We need a hollow hub that carries a gearbox's bronze wheel rim and turns the customer's shaft at 35 rpm. That shaft is 14 mm with a 5 mm DIN 6885 key; it may enter from either end and needs 63 mm of length.

All positions are from the middle. A 25 x 47 x 8 ball bearing starts 13.5 out on each side, and its inner ring must be backed from the inside. A 25 mm lip seal runs from 23.75 to 30.75 on each side.

The rim is centred, 17 wide, with a 30 mm bore and a keyway 5 wide and 2.3 deep. It has to be held both ways along the axis.

The hub passes 18 N m in both directions. It also takes 750 N of side load at either end face and about 150 N along the axis from the rim. It lives in oil, with only its ends outside. Yearly need: 30,000.

Continuously cast ductile iron bar is sound, turns easily and is ample for 18 N m.

The rim's seat is ground to 30.03, so the 30 mm bore sits 0.03 tight. On one side it stops at a 34 mm collar; on the other, a groove takes a 30 mm circlip. The shoulder beyond the groove is 29.9, so the rim slides over it before it grips.

A 5 x 5 x 14 key carries the torque even if the fit slips: 18 N m at 15 mm is 1,200 N, on 9 x 2 mm of flat side, or 67 MPa. Its seat lies opposite the output keyway. That leaves 5 mm of wall under it; on the same side it would be 2.7.

The output keyway is broached right through, so the shaft can enter from both ends. Journals of 25.01 and the rim's seat are ground in one holding, with run-outs at the shoulders. Apart from the end chamfers, the thinnest wall, about 2.6, is where a run-out crosses the keyway's corner.

The model, in CadQuery:

```python
"""Output hub."""

import cadquery as cq

OUT_BEARING = (25, 47, 8)
RIM_CLIP = (28.6, 34.5, 1.5)
CLIP_PLAY = 0.1
TIGHT, UNDERCUT, UNDERCUT_DEPTH = 0.01, 1, 0.3  # k5 journals, with a round run-out at each shoulder
SPIGOT_Y = 31.5
OUT_BORE = 14
OUT_KEY = 5
OUT_KEY_DEPTH = 2.3
OUT_CHAMFER = 0.8
SHOULDER_D, SHOULDER_Y, HUB_COLLAR_D, HUB_COLLAR = 29.9, 13.5, 34, 2.5
RIM_BORE, RIM_TIGHT, RIM_WIDTH = 30, 0.03, 17
RIM_KEY = 5
RIM_KEY_LENGTH = 14
RIM_KEY_SEAT = 3


def undercut(d, z):
    """The grinding wheel's run-out in a journal of diameter d, centred at z."""
    root, outside, half = d / 2 - UNDERCUT_DEPTH, d / 2 + 1, UNDERCUT / 2
    section = (
        cq.Sketch()
        .polygon([(root, z - half), (root, z + half), (outside, z + half), (outside, z - half), (root, z - half)])
        .vertices("<X")
        .fillet(half - 0.01)
        .reset()
    )
    return cq.Workplane("XZ").placeSketch(section).revolve(360, (0, 0, 0), (0, 1, 0))


def hub_outline():
    """The hub's (diameter, z) corners from end to end."""
    journal, seat, half = OUT_BEARING[0] + TIGHT, RIM_BORE + RIM_TIGHT, RIM_WIDTH / 2
    end = [(OUT_BEARING[0] - 1, SPIGOT_Y), (journal, SPIGOT_Y - 0.8), (journal, SHOULDER_Y), (SHOULDER_D, SHOULDER_Y)]
    middle = [(SHOULDER_D, half), (seat, half - 0.3), (seat, -half), (HUB_COLLAR_D, -half),
              (HUB_COLLAR_D, -half - HUB_COLLAR), (SHOULDER_D, -half - HUB_COLLAR)]
    return end + middle + [(d, -z) for d, z in end[::-1]]


RIM_UNDERCUT = (RIM_BORE, (UNDERCUT - RIM_WIDTH) / 2)


def make_key():
    """The rim's key, where it lies in the hub."""
    return (
        cq.Workplane("ZY")
        .workplane(offset=RIM_BORE / 2 - RIM_KEY_SEAT)
        .slot2D(RIM_KEY_LENGTH, RIM_KEY)
        .extrude(RIM_KEY)
    )


def make_ring(bore, outside, width, z):
    return cq.Workplane("XY", origin=(0, 0, z)).circle(outside / 2).circle(bore / 2).extrude(width)


hub = (
    cq.Workplane("XZ")
    .polyline([(d / 2, z) for d, z in [(0, SPIGOT_Y), *hub_outline(), (0, -SPIGOT_Y)]])
    .close()
    .revolve(360, (0, 0, 0), (0, 1, 0))
    .faces(">Z")
    .workplane()
    .hole(OUT_BORE)
    .faces("<Z or >Z")
    .edges(cq.selectors.RadiusNthSelector(0))
    .chamfer(OUT_CHAMFER)
)

hub = hub.cut(undercut(*RIM_UNDERCUT))
for way in (-1, 1):
    hub = hub.cut(undercut(OUT_BEARING[0], way * (SHOULDER_Y + UNDERCUT / 2)))

keyway = cq.Workplane("XY").box(OUT_BORE / 2 + OUT_KEY_DEPTH, OUT_KEY, 2 * SPIGOT_Y, centered=(False, True, True))

result = (
    hub.cut(keyway)
    .cut(make_key())
    .cut(make_ring(RIM_CLIP[0], HUB_COLLAR_D, RIM_CLIP[2] + CLIP_PLAY, RIM_WIDTH / 2))
)
```
